This is the lower half of a propeller guard on a mini quadcopter, and it also keeps the motor from rising out of its holder; 80,000 are needed a year. From the rotor axis and the holder's top face, the 8.5 mm motor can ends at Z = 7.7, a 58 mm propeller's blades sweep above Z = 9.6 and its 4 mm hub starts at Z = 8.8, four holder hooks stand at X = ±5.8 to ±7.9, Y = ±2 to ±3 with barbs facing inward at Z = 1.0, and a battery with 2 mm rounded edges, whose top is at Z = 1.8, must slide past 28 mm from the axis. The upper half has a 70 mm rim that meets this one at Z = 11 and four lugs, 2.8 mm wide and 90° apart, whose hooks catch 1.9 mm below that plane at a radius of 36.2 mm, each with a key, 0.7 mm thick, that reaches 1 mm below the plane at a radius of 35.4 mm; the guard meets walls and falls and should bend, not break.

Bending without cracking points to polypropylene, and the open web to injection moulding. The gate lies where a spoke meets the rim.

Six spokes, 1.5 mm wide, run from the motor to a 70 mm rim. A flat guard would block the battery, so the spokes climb 3.5 mm by a radius of 26.5 mm and clear it by about 2.5 mm. Ribs inside, 4.5 mm deep overall at the hub and 2.8 mm at the shoulder, stiffen them without adding much face to the air.

An 8.6 mm collar slides on the can and centres the guard on the rotor. Three claws reach over the can's shoulder with 0.3 mm of play. They end at Z = 9.0, about 1 mm under the blades there. Two slotted ears snap under the holder's barbs.

At the rim, four eyes take the upper half's keys, its hooks reach round the eyes and catch underneath, and a pair of nibs under each eye stops it from turning. The inner ring is open on one side.

CAD program (FreeCAD, mm):

```python
"""Lower cage; z = 0 is where the two rims meet, 11 mm above the holder's top face. Its ring is open on the -Y side, above the holder's arm."""

import math
import FreeCAD as App
import Part
from FreeCAD import Vector

DRAFT, BRICK_DRAFT = 1, 0.6
SHUT_DRAFT = 3  # on edges along which the mould's halves shut on each other
BEAM_H = 7.8
CAN_L = 20
SLEEVE_DROP = 5.6
LEDGE_T = 1.1
HOOK_X0 = 5.8
HOOK_X1 = 7.9
HOOK_Y = 2
CAGE_R, RIM_W = 35, 1
RIM_H, CAGE_T = 1.8, 0.9
LOWER_H, LOWER_CROWN, LOWER_RIB = 11, 3.5, (4.5, 2.8)  # its spokes rise clear of the cell's way in
FLAT_R, SHOULDER_R, FOOT_OUT, FOOT_IN, FOOT_RIB, FOOT_Z = 11, 26.5, 34.9, 33.8, 33, 1
RING_R = 27.7
STRAND_W = 0.8
SPOKE_W = 1.5
SPOKES = 6
SPOKE_RIB_W = 0.7
WEB_FILLET = 0.7
COLLAR_R = 6.1
COLLAR_BORE, COLLAR_WALL = 8.6, 0.9  # the collar and its claws slide on the can, and keep the cage centred on the rotor
CLAWS, CLAW_W, CLAW_T, CLAW_R, CLAW_PLAY = 3, 2.2, 1, 3.1, 0.3  # they keep the motor on its ledge
EAR_X, EAR_W, EAR_CORNER = 10, 8.4, 2
EAR_SLOT_Y = 3.5
CLIPS, CLIP_ANGLE = 4, 45
CLIP_W = 2.8
NIB = 0.8
EYE_L, EYE_SLOT_L, EYE_SLOT_W, EYE_BAR = 6.6, 5, 0.8, 0.8
SNAP_PLAY = 0.1
Z_DECK = 2 * BEAM_H
Z_ARM = 3 * BEAM_H
Z_MOTOR = Z_DECK - SLEEVE_DROP + LEDGE_T
CLAW_Z = Z_MOTOR + CAN_L + CLAW_PLAY - Z_ARM
LOWER = (LOWER_H, LOWER_CROWN)
ORIGIN, AXIS_Z = Vector(0, 0, 0), Vector(0, 0, 1)


def lean(height, angle=DRAFT):
    return height * math.tan(math.radians(angle))


def turned(shape, angle):
    return shape.rotated(ORIGIN, AXIS_Z, angle)


def block(length, width, height):
    """A box centred on the Z axis, with its top at z = 0."""
    return Part.makeBox(length, width, height, Vector(-length / 2, -width / 2, -height))


def strip(start, end, under, top, height):
    """A bar along X that stands on z = 0, as wide as under at its foot and as top at its top."""
    points = [(-under / 2, 0), (under / 2, 0), (top / 2, height), (-top / 2, height), (-under / 2, 0)]
    face = Part.Face(Part.makePolygon([Vector(start, y, z) for y, z in points]))
    return face.extrude(Vector(end - start, 0, 0))


def dome_line(form, depths, foot):
    """The meridian of a cage half, at depths under its outside at hub and shoulder: flat hub, crown, round shoulder down to the rim."""
    (height, crown), (hub, shoulder) = form, depths
    centre = Vector(0, 0, height - hub)
    flat = Vector(FLAT_R, 0, height - hub)
    bend = Vector(SHOULDER_R, 0, height - crown - shoulder)
    end = Vector(foot, 0, FOOT_Z)
    # the arc leaves the crown tangentially; its middle lies halfway between tangent and chord
    chord = end - bend
    halfway = ((bend - flat).normalize() + (end - bend).normalize()).normalize()
    middle = bend + halfway * (chord.Length ** 2 / 2 / chord.dot(halfway))
    return [Part.makeLine(centre, flat), Part.makeLine(flat, bend), Part.Arc(bend, middle, end).toShape()]


def dome_section(form, rib=None):
    """The section of a cage half's shell; with a rib's depths, that of the rib, which begins within the shell."""
    top, depths, foot = (CAGE_T / 2, rib, FOOT_RIB) if rib else (0, (CAGE_T, CAGE_T), FOOT_IN)
    outside, inside = dome_line(form, (top, top), FOOT_OUT - top), dome_line(form, depths, foot)
    points = [(FOOT_OUT - top, FOOT_Z), (FOOT_OUT - top - 0.2, 0.3), (foot, 0.3), (foot, FOOT_Z)]
    corners = [Vector(x, 0, z) for x, z in points]
    edges = outside + [Part.makeLine(a, b) for a, b in zip(corners, corners[1:])] + inside[::-1]
    edges.append(Part.makeLine(Vector(0, 0, form[0] - depths[0]), Vector(0, 0, form[0] - top)))
    return Part.Face(Part.Wire(edges))


def dome(form, rib=None):
    """The shell from which spokes, rings and strands are cut."""
    return dome_section(form, rib).revolve(ORIGIN, AXIS_Z, 360)


def spoke_rib(form, depths, root):
    """The drafted rib inside the spoke at +X of a cage half that stands on z = 0, from the radius root to the rim."""
    height, section = form[0], dome_section(form, depths)
    rib = section.translated(Vector(0, -SPOKE_W, 0)).extrude(Vector(0, 2 * SPOKE_W, 0))
    return rib.common(strip(root, CAGE_R, SPOKE_RIB_W, SPOKE_RIB_W + 2 * lean(height, BRICK_DRAFT), height))


def sector(inner, outer):
    """The room between the spoke on X and the next one."""
    step = math.radians(360 / SPOKES)
    arcs = []
    for radius in (inner, outer):
        side = math.asin(SPOKE_W / 2 / radius)
        arcs.append([Vector(radius * math.cos(a), radius * math.sin(a), 0) for a in (side, step / 2, step - side)])
    near, far = arcs
    room = Part.Wire([
        Part.Arc(*near).toShape(),
        Part.makeLine(near[2], far[2]),
        Part.Arc(*far).toShape(),
        Part.makeLine(far[0], near[0]),
    ])
    return Part.Face(room).extrude(Vector(0, 0, -LOWER_H - 1))


def rounded(solid, radius=WEB_FILLET):
    """The solid with its upright edges rounded."""
    return solid.makeFillet(radius, [e for e in solid.Edges if e.BoundBox.ZLength > 1])


def rim():
    return Part.makeCylinder(CAGE_R, RIM_H).cut(Part.makeCylinder(CAGE_R - RIM_W, RIM_H))


def claw_posts():
    """The three tapered strips in which the collar rises to its claws."""
    top = CLAW_Z + CLAW_T
    post = strip(CLAW_R / 2, COLLAR_R + 1, CLAW_W + 2 * lean(top, SHUT_DRAFT), CLAW_W, top)
    return [turned(post, i * 360 / CLAWS) for i in range(CLAWS)]


def collar():
    """The ring that ties the lower spokes' ribs round the motor, with three posts that reach over the can's shoulder; z = 0 is the cage's underside."""
    under, top, bore = CLAW_Z, CLAW_Z + CLAW_T, COLLAR_BORE / 2
    slant, posts = lean(top, BRICK_DRAFT), claw_posts()
    points = [
        (bore, 0),
        (bore + COLLAR_WALL, 0),
        (bore + COLLAR_WALL - slant, top),
        (CLAW_R, top),
        (CLAW_R, under),
        (bore - lean(under, BRICK_DRAFT), under),
        (bore, 0),
    ]
    section = Part.Face(Part.makePolygon([Vector(x, 0, z) for x, z in points]))
    ring = section.revolve(ORIGIN, AXIS_Z, 360)
    crown = Part.makeCylinder(COLLAR_R, LOWER_RIB[0]).multiFuse(posts)
    return crown.common(ring).removeSplitter()


shell, ring, rib = (part.mirror(ORIGIN, AXIS_Z) for part in (dome(LOWER), rim(), spoke_rib(LOWER, LOWER_RIB, (COLLAR_BORE + COLLAR_WALL) / 2)))
hub = collar().translated(Vector(0, 0, -LOWER_H))
step = 360 / SPOKES
closed = [rounded(sector(COLLAR_R, RING_R - STRAND_W / 2)), rounded(sector(RING_R + STRAND_W / 2, CAGE_R + 2))]
gap = rounded(sector(COLLAR_R, CAGE_R + 2))
depth = LOWER_H + 1

windows = [turned(window, i * step) for i in range(-1, SPOKES - 2) for window in closed]
windows.append(turned(gap, -2 * step))
cage = Part.makeCylinder(CAGE_R + 0.5, depth, Vector(0, 0, -depth)).cut(windows)
cage = cage.fuse(rounded(block(2 * EAR_X, EAR_W, depth), EAR_CORNER)).removeSplitter()

holes = [Part.makeCylinder(COLLAR_BORE / 2, depth, Vector(0, 0, -depth))]
slot = block(HOOK_X1 - HOOK_X0 + 0.3, EAR_SLOT_Y - HOOK_Y + SNAP_PLAY, depth)
for x in (-1, 1):
    for y in (-1, 1):
        holes.append(slot.translated(Vector(x * (HOOK_X0 + HOOK_X1) / 2, y * (HOOK_Y - SNAP_PLAY + EAR_SLOT_Y) / 2, 0)))
cage = cage.cut(holes).common(shell)

ribs = [turned(rib, i * step) for i in range(SPOKES)]
cage = cage.multiFuse([ring, hub] + ribs).removeSplitter()

# the four eyes
eye = rounded(block(2 * (EYE_SLOT_W + EYE_BAR), EYE_L, RIM_H), 1)
eye = eye.cut(rounded(block(2 * EYE_SLOT_W, EYE_SLOT_L, RIM_H), 0.3))
eye = eye.translated(Vector(CAGE_R, 0, 0))
eye = eye.cut(Part.makeCylinder(CAGE_R - RIM_W / 2, RIM_H, Vector(0, 0, -RIM_H)))

# two nibs under each eye keep the upper cage from turning
nib = block(EYE_BAR, NIB, NIB).translated(Vector(CAGE_R + EYE_SLOT_W + EYE_BAR / 2, 0, -RIM_H))
nib_y = (CLIP_W + 2 * SNAP_PLAY + NIB) / 2
eye = eye.multiFuse([nib.translated(Vector(0, y, 0)) for y in (-nib_y, nib_y)]).removeSplitter()

eyes = [turned(eye, CLIP_ANGLE + i * 360 / CLIPS) for i in range(CLIPS)]
cage = cage.multiFuse(eyes).removeSplitter()

result = cage
Part.show(result)
```
